This part hangs a scrubber's steered drive wheel, with its steering motor, under the chassis. The datum is the steering axis at the chassis underside; x points across, toward the motor.
- Chassis: M8 threads at x ±115, y ±58. Openings of 113 mm over the bearing and 70 mm over the motor. Rails at x ±140.
- Slewing bearing below: 120 mm across, eight M5 screws on a 105 mm circle.
- Gearmotor above, at x 100: 40 mm pilot, four M5 screws on 52 mm. Its pinion meshes with a gear on the bearing, so the spacing must be exact.
- Two M10 stop pins below, at radius 70, 107.8° either side of −x.
- Gear guard below: M5 screws at radius 97, at ±36° and 180° from x.
- Wheel: 2,200 N upward, and 880 N of thrust at the floor, 340 mm below the datum.
- 200 a year.

Gear mesh decides this part: bearing and motor must sit in true seats 100 mm apart. A seat in the welded chassis would move with the heat, so the seats go in a separate plate that is screwed on.

It is 8 mm S235, laser cut to 268 × 180 mm, which leaves 6 mm to each rail. Both seats are then milled in one set-up: a recess of 120.04 mm, 2 mm deep, for the bearing, and a 40.04 mm bore for the motor's pilot. Four 7 mm holes clamp the plate for this. The mouths of both seats are chamfered.

A 92 mm opening clears the bearing's inner ring. Above the recess 6 mm of steel remain for the M5 threads.

The load on the wheel presses the plate against the chassis. Thrust tilts it by 880 N × 0.340 m = 299 N·m. Across screws 116 mm apart that is 1.3 kN each, little for M8.

The model, in CadQuery:

```python
"""Steering plate. The origin lies on the steering axis at the plate's underside, 8 below the chassis underside; z points up."""

import math
import cadquery as cq

PLATE_T = 8
RAIL_SECTION = (40, 60, 3)
NOSE_RAIL_Y = 160
STEER_RANGE = 95
SLEW_D = 120
SLEW_PCD_OUT = 105
SEAT_D, SEAT_DEPTH, SERVO_PILOT, SEAT_CLAMPS = SLEW_D + 0.04, 2, 40.04, [(-35, -62), (-35, 62), (45, -62), (45, 62)]  # both seats are milled in one set-up
MODULE = 2
GEAR_TEETH = 80
PINION_TEETH = 20
GEAR_CENTRES = MODULE * (GEAR_TEETH + PINION_TEETH) / 2
GUARD_EAR_R = 97
GUARD_EAR_TURNS = (-36, 36, 180)
STOP_ORBIT, OVERRUN = 70, 3  # a pin in the gear meets a stop in the plate so many degrees past each end of the range, and saves the leads
SLEW_STOP_D = 16
SLEW_STUD_D = 10
GEAR_PIN_D = 8
CLEARANCE = {3: 3.4, 4: 4.5, 4.2: 4.8, 5: 5.5, 6: 6.6, 8: 9, 10: 11}
LEAD_IN = 0.5


def polar(radius, turns):
    return [(radius * math.cos(math.radians(a)), radius * math.sin(math.radians(a))) for a in turns]


def slew_stops(reach):
    """The two stops under the plate of a slewing set that turns so far each way."""
    touch = 2 * math.degrees(math.asin((SLEW_STOP_D + GEAR_PIN_D) / 4 / STOP_ORBIT))
    turn = reach + OVERRUN + touch
    return polar(STOP_ORBIT, (180 - turn, 180 + turn))


# unwelded, so its seats stay true; the wheel's load presses it against the chassis
plate = (
    cq.Workplane("XY")
    .box(2 * NOSE_RAIL_Y - RAIL_SECTION[0] - 12, 180, PLATE_T, centered=(True, True, False))
    .edges("|Z")
    .fillet(12)
)

# The bearing's seat, in the underside
plate = (
    plate.faces("<Z")
    .workplane(origin=(0, 0, 0))
    .cboreHole(92, SEAT_D, SEAT_DEPTH)
    .faces("<Z")
    .edges("%CIRCLE")
    .edges(cq.selectors.RadiusNthSelector(-1))
    .chamfer(LEAD_IN)
)

# The gearmotor's seat, between the corners and the bore in radius
plate = (
    plate.faces(">Z")
    .workplane(origin=(GEAR_CENTRES, 0, PLATE_T))
    .hole(SERVO_PILOT)
    .faces(">Z")
    .edges("%CIRCLE")
    .edges(cq.selectors.RadiusNthSelector(1))
    .chamfer(LEAD_IN)
)

# Clamps, stops, ring, guard, steering and servo screws
plate = (
    plate.faces(">Z")
    .workplane(origin=(0, 0, PLATE_T))
    .tag("top")
    .pushPoints(SEAT_CLAMPS)
    .hole(7)
    .workplaneFromTagged("top")
    .pushPoints(slew_stops(STEER_RANGE))
    .hole(SLEW_STUD_D)
    .workplaneFromTagged("top")
    .polarArray(SLEW_PCD_OUT / 2, 22.5, 360, 8)
    .hole(5)
    .workplaneFromTagged("top")
    .pushPoints(polar(GUARD_EAR_R, GUARD_EAR_TURNS))
    .hole(5)
    .workplaneFromTagged("top")
    .rarray(2 * 115, 2 * 58, 2, 2)
    .hole(CLEARANCE[8])
    .workplaneFromTagged("top")
    .center(GEAR_CENTRES, 0)
    .polarArray(52 / 2, 45, 360, 4)
    .hole(CLEARANCE[5])
)

result = plate
```
